This is the body of a photogrammetry target. It sits in magnetic nests and carries a reflective dot at its centre. All positions are from the ball's centre, with the dot facing up.

- Nests: made for a 38.1 mm ball, +0/-0.013. Hardened seats touch it within 35° of their axis; magnets pull up to 30 N.
- It tilts at least 45° in the nest, any way, turned by two fingers.
- The dot, 5.08 mm across, must show whole from 50° off square all round, and stay 5 mm clear of a bench when the ball lies face down.
- A steel plug carries the dot. It enters from above, 20.5 mm across, and needs 0.05 mm of adhesive a side. Its underside, 19.8 mm across, rests 7.62 mm below centre; its shoulder lies 1.27 mm below. A post 9.6 mm across rises from it to the centre.
- 130 g at most without the plug; no bright surfaces; bare hands.
- 400 a year.

The ball must be magnetic, hard and resistant to damp hands, which points to stainless 420 at 53 to 55 HRC. It is turned, bored and milled soft, hardened, ground and lapped, then blackened.

A channel across the top opens the view and leaves two ears as finger grips. Its floor is flush with the plug's shoulder, so the channel's edge lies only 3.8° below the equator and the ball tilts about 50°. With 45° walls the dot shows whole to 57°, and the ears stand 9 mm above it. The ball weighs about 107 g.

The bore is 20.6 mm, ground last from the lapped surface. A 0.3 mm undercut at its foot lets the wheel run out and takes spare adhesive. A relief 16 mm across and 0.5 mm deep leaves a ring 1.9 mm wide under the plug. Root radii of 0.5 mm bear the quench, and the channel's edges are rounded 0.15 mm.

The model, in CadQuery:

```python
"""Sphere. Origin at the ball's centre, the channel along y."""

from math import radians, tan
import cadquery as cq

BALL_D = 38.1  # 1.500 +0/-.0005 inch, the size of a laser tracker's ball reflector: it seats in the same nests
BALL_R = BALL_D / 2
FLOOR_W = 12.7
FLOOR_Z = -1.27  # the channel's floor, from the ball's centre
WALL_ANGLE = 45
ROOT_R = 0.5
RIM_R = 0.15
BORE_D = 20.6
UNDERCUT, UNDERCUT_L, UNDERCUT_R = 0.3, 2.2, 0.6  # run-out for the wheel, and room for spare epoxy
UNDERCUT_RAMP = UNDERCUT / tan(radians(15))
RELIEF_D, RELIEF_H = 16, 0.5  # leaves a ring for the insert to bottom on
INSERT_H = 6.35
INSERT_Z = FLOOR_Z - INSERT_H


def channel_section():
    """The channel's corners (x, z), carried on past the ball."""
    mouth = FLOOR_W / 2 + BALL_R / tan(radians(WALL_ANGLE))
    return [(-mouth, FLOOR_Z + BALL_R), (-FLOOR_W / 2, FLOOR_Z), (FLOOR_W / 2, FLOOR_Z), (mouth, FLOOR_Z + BALL_R)]


channel = (
    cq.Workplane("XZ")
    .polyline(channel_section())
    .close()
    .extrude(BALL_D, both=True)
    .edges("|Y")
    .edges("<Z")
    .fillet(ROOT_R)
)

sphere = cq.Workplane("XY").sphere(BALL_R).cut(channel)
sphere = (
    sphere.faces("%SPHERE")
    .edges()
    .filter(lambda edge: edge.BoundingBox().zmin > FLOOR_Z - ROOT_R)
    .fillet(RIM_R)
)

r, run_out = BORE_D / 2, INSERT_Z + UNDERCUT_L
bore = (
    cq.Workplane("XZ")
    .moveTo(0, INSERT_Z)
    .lineTo(r + UNDERCUT - UNDERCUT_R, INSERT_Z)
    .tangentArcPoint((r + UNDERCUT, INSERT_Z + UNDERCUT_R), relative=False)
    .lineTo(r + UNDERCUT, run_out - UNDERCUT_RAMP)
    .lineTo(r, run_out)
    .lineTo(r, BALL_R)
    .lineTo(0, BALL_R)
    .close()
    .revolve(360, (0, 0, 0), (0, 1, 0))
)
relief = cq.Workplane("XY", origin=(0, 0, INSERT_Z)).circle(RELIEF_D / 2).extrude(-RELIEF_H)

result = sphere.cut(bore).cut(relief)
```
